Support for the right-hand linear guide of a gantry, with its belt drive. Datum: x from the guide's centre line, y from the case front, z from the floor's top (mm).

- Guide: 12 wide, y 109.5 to 539.5, base at z 88.4; M3 at y 124.5 to 524.5, every 100.
- Carriage, 27 wide, 3 to 12.5 above the guide's base: stop its ends at y 112 and 537.
- Gantry passes at z 101.4.
- Drive shaft axis: y 45, z 79.3. Its bearing bolts to a face at x -12.5, two M4, 37 apart in y. A coupling of 19 diameter reaches through that face. The shaft goes in from above, complete.
- Idler: M4 bolt at y 545, z 79.3, from the same face, with 2.5 of belt adjustment either way.
- Floor screws, M4, from below: x 4, y 135, 261, 387, 513. Wall at x 20.5.
- Drive force up to 47 N. Quantity 1,200 a year.

Guide, bearing, idler and stops all have to agree with one another, so one folded part holds them: a channel of 3.04 mm DC01 steel, laser cut, bent twice and powder coated. At that thickness the M3 guide screws get six turns of thread straight in the top flange; 1.52 mm sheet would give three.

The web's outer face lies at x -12.5 and runs on past both flanges as ears. The front ear carries the bearing, the rear one the idler, whose slot gives 2.5 mm each way. The ears rise to z 99.4, 2 mm under the gantry, and their edges at y 112 and 537 catch the carriage before it leaves the guide. No separate stops are needed.

A slot 21 mm wide, open at the top of the front ear, lets the shaft drop in with its coupling on. The lower flange takes pressed-in nuts for the floor screws.

The part in CadQuery (millimetres):

```python
"""Right bearer. A channel under the rail, screwed to the floor; the ears of its web carry shaft and idler and stop the carriage.

Drawn in the machine's coordinates: the guide's centre line is at x 827 and the floor's top at z 11.52; y is from the case front.
"""

import cadquery as cq

FOOT = 10
T = 1.52
T_HEAVY = 3.04
FLOOR = FOOT + T
RAIL_PITCH = 25
CARRIAGE_H = 13
BELT_R = 6.1
BELT_BITE = 0.15
BLOCK = 15.875
BEAM_H = 19.05
BEAM_TOP = 132
BEAM_Z = BEAM_TOP - BEAM_H
BEARER_Z = BEAM_Z - CARRIAGE_H
BELT_DROP = BLOCK + BELT_R + BELT_BITE
Y_RAIL_X, Y_RAIL, Y_STOPS, WEB_X = 827, (109.5, 539.5), (112, 537), 814.5
SHAFT_Y = 45
SHAFT_Z = BEAM_Z - BELT_DROP
Y_IDLER = 545
SHELF_Y = 565


def rail_holes(length):
    count = int(length - 10) // RAIL_PITCH + 1
    return [(i - (count - 1) / 2) * RAIL_PITCH for i in range(count)]


def span(ends):
    return ends[1] - ends[0]


def middle(ends):
    return sum(ends) / 2


Y_RAIL_HOLES = [middle(Y_RAIL) + y for y in rail_holes(span(Y_RAIL))][::4]
BEARER_HOLES = [(831, y) for y in range(135, 514, 126)]
BEARING_HOLES = [(SHAFT_Y - 37 / 2, SHAFT_Z), (SHAFT_Y + 37 / 2, SHAFT_Z)]


def block(x, y, z):
    return cq.Workplane(origin=(x[0], y[0], z[0])).box(span(x), span(y), span(z), centered=False)


web = (WEB_X, WEB_X + T_HEAVY)
length = (Y_STOPS[0] + 3, Y_STOPS[1] - 3)

# The channel, bent with an inner radius of one thickness
channel = block((WEB_X, 840), length, (FLOOR, BEARER_Z)).edges("|Y and <X").fillet(2 * T_HEAVY)
inside = (
    block((web[1], 850), length, (FLOOR + T_HEAVY, BEARER_Z - T_HEAVY))
    .edges("|Y and <X")
    .fillet(T_HEAVY)
)
bearer = channel.cut(inside)

# The web runs on past the flanges and rises into an ear at each end
bearer = bearer.union(block(web, (16, SHELF_Y), (FLOOR + 2 * T_HEAVY + 2, BEARER_Z - 2 * T_HEAVY - 2)))
for ends in ((16, Y_STOPS[0]), (Y_STOPS[1], SHELF_Y)):
    bearer = bearer.union(block(web, ends, (60, BEAM_Z - 2)))

# Screw holes for the rail, the floor and the bearings
bearer = bearer.cut(
    cq.Workplane("XY", origin=(0, 0, BEARER_Z - T_HEAVY))
    .pushPoints([(Y_RAIL_X, y) for y in Y_RAIL_HOLES])
    .circle(3 / 2)
    .extrude(T_HEAVY)
)
bearer = bearer.cut(
    cq.Workplane("XY", origin=(0, 0, FLOOR))
    .pushPoints(BEARER_HOLES)
    .circle(5.4 / 2)
    .extrude(T_HEAVY)
)
side = cq.Workplane("YZ", origin=(WEB_X, 0, 0))
bearer = bearer.cut(side.pushPoints(BEARING_HOLES).circle(5.4 / 2).extrude(T_HEAVY))

# tensions the belt
bearer = bearer.cut(side.pushPoints([(Y_IDLER, SHAFT_Z)]).slot2D(5 + 4.5, 4.5).extrude(T_HEAVY))
# the coupling reaches into it
bearer = bearer.cut(side.pushPoints([(SHAFT_Y, SHAFT_Z + 15)]).slot2D(30 + 21, 21, 90).extrude(T_HEAVY))

result = bearer
```
